- Keeps a square tube from being squeezed flat by the M5 bolt of a belt idler.
- Square tube: 19.05 mm outside, 1.6 mm walls, aluminium. The bolt crosses it at mid-width.
- On the idler's side the wall has a 5.5 mm hole, with a spacer of 7.8 mm outside diameter pressed against its outer face.
- On the other side a flanged nut, 11.8 mm across, bears on the outer face. The hole in that wall may be as large as the flange covers.
- Clamping force: about 3 kN.
- There is no access from the tube's ends.
- Two a year.

With no way in from the ends, the piece has to enter through a wall. I let it in from the nut's side through an 8.2 mm hole, until it stands on the inside of the opposite wall. Its length is then 19.05 - 1.6 = 17.45 mm, which brings it level with the outer face, where the flange presses on it and covers the hole.

The clamping force now runs from nut to tube, through one wall and into the spacer. For that the diameters should agree, and 7.94 mm outside lies almost exactly behind the 7.8 mm spacer.

A wall of 1.2 mm leaves a bore of 5.54 mm for the bolt and a section of 25 mm². At 3 kN that is 118 MPa, under half the yield of 6061-T6. The size is drawn tube, so it only needs sawing square and tumbling.

The part in build123d (millimetres):

```python
"""Crush tube M5."""

from build123d import *

TUBE, WALL = 19.05, 1.6
CRUSH = {3: (5, 0.8, 5.2), 4: (6.35, 0.9, 6.6), 5: (7.938, 1.2, 8.2)}  # outside, wall and hole of the crush tube round a bolt that goes through a tube
CUT, FOOT = Mode.SUBTRACT, (Align.CENTER, Align.CENTER, Align.MIN)


def disc(d, z0, z1, mode=Mode.ADD, at=((0, 0),)):
    with Locations(*[(u, v, z0) for u, v in at]):
        Cylinder(d / 2, z1 - z0, align=FOOT, mode=mode)


def ring(bore, d, length):
    with BuildPart() as part:
        disc(d, 0, length)
        disc(bore, 0, length, CUT)
    return part.part


screw = 5
depth = TUBE

d, wall, _ = CRUSH[screw]

result = ring(d - 2 * wall, d, depth - WALL)
```
